A drone lands on four thin tubular legs, often on stones or wet rock, and each needs an end that grips, stands flat and keeps the tube from cutting into the ground or itself being damaged. The leg is a 12 mm tube with a 0.8 mm wall, leaning 30.5° from upright, and its square-cut end lies 6.3 mm up the leg's axis from the point where that axis meets the ground. Landing presses each foot with 68 N and drags it sideways as the leg flexes, sun and rain are constant, and 800 are needed a year.

Grip, weather and a sharp tube end all point to rubber. EPDM stands sun and rain, and 800 a year are pressed in a simple mould that parts at the edge of the sole.

The sole is level although the leg leans, so the whole disc meets flat ground. It is 25 mm across at its widest and bevelled to 22 mm at the ground. At 68 N the pressure is about 0.18 MPa.

A sleeve of 17 mm outside diameter follows the leg's angle and leaves 2.5 mm of rubber round the tube. It is cut off level, 15 mm above the ground, which gives about 11 mm of grip along the axis for the adhesive.

The bore stops at the tube's end. Because the tube leans, its lowest edge comes closest to the ground, and 2.4 mm of rubber remains under it. That is the place to watch for wear.

CAD program (CadQuery, mm):

```python
"""Foot."""

from math import cos, radians, tan
import cadquery as cq

HUB_Z = 438
LEG_LEAN = 30.5
LEG_D = 12
LEG_REACH = HUB_Z / cos(radians(LEG_LEAN))
LEG_FROM = -54
LEG_L, FOOT_D, FOOT_H, FOOT_SLEEVE = 448, 25, 15, 17

LEVEL = cq.Plane(cq.Location((0, 0, 0), (0, 1, 0), LEG_LEAN))  # the level ground, seen from the leg: z runs up the leg's axis from where it meets the ground
FOOT_FLOOR = LEG_REACH + LEG_FROM - LEG_L

# sleeve around the leg, trimmed level at both ends
trim = cq.Workplane(LEVEL).workplane(offset=1).circle(3 * FOOT_D / 2).extrude(FOOT_H - 1)
sleeve = (
    cq.Workplane("XY")
    .workplane(offset=-FOOT_H)
    .circle(FOOT_SLEEVE / 2)
    .extrude(3 * FOOT_H)
    .intersect(trim)
)

# round pad, level on the ground, widest 2 above it
pad = (
    cq.Workplane("XZ")
    .polyline([
        (0, 0),
        (FOOT_D / 2 - 2 * tan(radians(35)), 0),
        (FOOT_D / 2, 2),
        (FOOT_D / 2 - 5 * tan(radians(40)), 7),
        (0, 7),
    ])
    .close()
    .revolve(360, (0, 0), (0, 1))
    .rotate((0, 0, 0), (0, 1, 0), LEG_LEAN)
)

# socket for the leg
socket = (
    cq.Workplane("XY")
    .workplane(offset=FOOT_FLOOR)
    .circle(LEG_D / 2)
    .extrude(2 * FOOT_H - FOOT_FLOOR)
)

result = sleeve.union(pad).cut(socket)
```
